Needed: the large gear of a toy quadcopter's rotor drive, 400,000 a year. It takes power from the motor's pinion and turns the propeller.

Heights are along the rotor axis. The pinion has 9 teeth, module 0.4, 20 degrees, profile shift +0.3, and stands at 11.2 mm centres from 2.6 to 6.3 mm. The wanted ratio is 5.2. The steel shaft is 2.45 mm across up to a step at 5.5 mm, then knurled at 2.2 mm (+0.04) up to 10 mm. The upper bush's face is at 3.0 mm; keep 0.1 mm from it. The well round the gear has a radius of 11 mm and its floor at 2.45 mm.

The propeller has a square socket from 11.2 to 15.8 mm, which widens downward from 3.86 mm at its floor to 3.96 mm at its mouth, and rests on the socket's floor. A 1.7 mm screw comes through it from above and reaches down to 12 mm.

Torque is 4.5 mN m at 6,000 rpm, lift 0.37 N. It runs dry.

The ratio and centres give 47 teeth. Acetal suits dry running and keeps its size, and injection moulding makes teeth, hub and square together. The tooth force is 4.5 / 9.4 = 0.48 N, so a 2.4 mm face is ample. The profile shift of -0.3 answers the pinion's and leaves 0.11 mm at the tooth tips.

To save weight, the toothed rim hangs from a 0.9 mm web with six 3.2 mm holes.

The hub is 5 mm across and starts at 3.1 mm. Its bore matches the 2.45 mm journal up to the step and then narrows to 2.12 mm, ±0.05, which stays at least 0.03 mm tight on the knurl. That grip has to hold the propeller's lift.

From 10.8 to 15.8 mm the hub becomes a 3.8 mm square, which takes the torque, so the screw in its 1.35 mm pilot only clamps. The square widens slightly downward for release from the mould.

The part in CadQuery (millimetres):

```python
"""Rotor gear."""

import math
import cadquery as cq

DRAFT, PIN_DRAFT = 1, 0.6
PILOT_D = 1.35
LEAD_IN = 0.3
MODULE = 0.4
GEAR_TEETH = 47
SHIFT = 0.3
ADDENDUM = 0.92
BACKLASH = 0.12
TOWER_TOP = 2.8
BUSH_PROUD = 0.2
END_PLAY = 0.2
GEAR_Z = TOWER_TOP + BUSH_PROUD + END_PLAY / 2
GEAR_RIM_Z, GEAR_W, GEAR_RIM_D, GEAR_WEB, GEAR_HUB_D = 3.5, 2.4, 15.6, 0.9, 5
GEAR_HOLES, GEAR_HOLE_D, GEAR_HOLE_R = 6, 3.2, 5.2
SHAFT_D = 2.45
SHAFT_STEP, SHAFT_TOP, SHAFT_KNURL_D, GEAR_GRIP = 5.5, 10, 2.2, 0.08  # the gear is pressed over the knurl, down to the step, which sets the end play
SQUARE = 3.8
SQUARE_Z = 10.8
SQUARE_TOP = 15.8


def widening(height, draft):
    """How far a drafted wall moves out over a height."""
    return height * math.tan(math.radians(draft))


def turned(points):
    """A solid of revolution about Z, from its (radius, z) profile."""
    return cq.Workplane("XZ").polyline(points).close().revolve(360, (0, 0, 0), (0, 1, 0))


def teeth(count, shift, z):
    """An involute spur wheel, 20 degrees, with a tooth on +x."""
    pressure, pitch = math.radians(20), MODULE * count / 2
    base, tip, root = pitch * math.cos(pressure), pitch + MODULE * (ADDENDUM + shift), pitch - MODULE * (1.2 - shift)
    involute = lambda angle: math.tan(angle) - angle
    thick = (MODULE * (math.pi / 2 + 2 * shift * math.tan(pressure)) - BACKLASH / 2) / (2 * pitch)
    half = lambda r: thick + involute(pressure) - involute(math.acos(min(base / r, 1)))

    def at(r, s, k):
        angle = 2 * math.pi * k / count + s * half(r)
        return r * math.cos(angle), r * math.sin(angle)

    mid = (base + tip) / 2
    outline = cq.Workplane("XY", origin=(0, 0, z)).moveTo(*at(root, -1, 0))
    for k in range(count):
        if k:
            outline = outline.lineTo(*at(root, -1, k))
        outline = (
            outline.lineTo(*at(base, -1, k))
            .threePointArc(at(mid, -1, k), at(tip, -1, k))
            .lineTo(*at(tip, 1, k))
            .threePointArc(at(mid, 1, k), at(base, 1, k))
            .lineTo(*at(root, 1, k))
        )
    return outline.close()


top = GEAR_RIM_Z + GEAR_W
web = top - GEAR_WEB

recess = turned([
    (0, GEAR_RIM_Z),
    (GEAR_RIM_D / 2 + widening(web - GEAR_RIM_Z, DRAFT), GEAR_RIM_Z),
    (GEAR_RIM_D / 2, web),
    (0, web),
])

hub = turned([
    (0, GEAR_Z),
    (GEAR_HUB_D / 2, GEAR_Z),
    (GEAR_HUB_D / 2 + widening(top - GEAR_Z, DRAFT), top),
    (GEAR_HUB_D / 2 + widening(SQUARE_Z - top, PIN_DRAFT), top),
    (GEAR_HUB_D / 2, SQUARE_Z),
    (0, SQUARE_Z),
])

# The section of the gear's hub where it drives the propeller
spread = widening(SQUARE_TOP - SQUARE_Z, PIN_DRAFT)
section = cq.Sketch().rect(SQUARE + 2 * spread, SQUARE + 2 * spread).vertices().fillet(0.7 + spread)
square = (
    cq.Workplane("XY", origin=(0, 0, SQUARE_Z))
    .placeSketch(section)
    .extrude(SQUARE_TOP - SQUARE_Z, taper=PIN_DRAFT)
    .faces(">Z").edges().chamfer(LEAD_IN / 2)
)

holes = (
    cq.Workplane("XY", origin=(0, 0, web))
    .polarArray(GEAR_HOLE_R, 0, 360, GEAR_HOLES)
    .circle(GEAR_HOLE_D / 2)
    .extrude(GEAR_WEB)
)

# The shaft's bore, and above it the cored hole of a tapping screw, with its lead-in
seat, grip = SHAFT_D / 2, (SHAFT_KNURL_D - GEAR_GRIP) / 2
bore = turned([
    (0, GEAR_Z),
    (seat + LEAD_IN / 2, GEAR_Z),
    (seat, GEAR_Z + LEAD_IN),
    (seat, SHAFT_STEP),
    (grip, SHAFT_STEP + seat - grip),
    (grip, SHAFT_TOP + LEAD_IN),
    (PILOT_D / 2, SHAFT_TOP + LEAD_IN),
    (PILOT_D / 2, SQUARE_TOP - LEAD_IN),
    (PILOT_D / 2 + LEAD_IN, SQUARE_TOP),
    (0, SQUARE_TOP),
])

result = (
    teeth(GEAR_TEETH, -SHIFT, GEAR_RIM_Z)
    .extrude(GEAR_W)
    .cut(recess)
    .union(hub)
    .union(square)
    .cut(holes)
    .cut(bore)
)
```
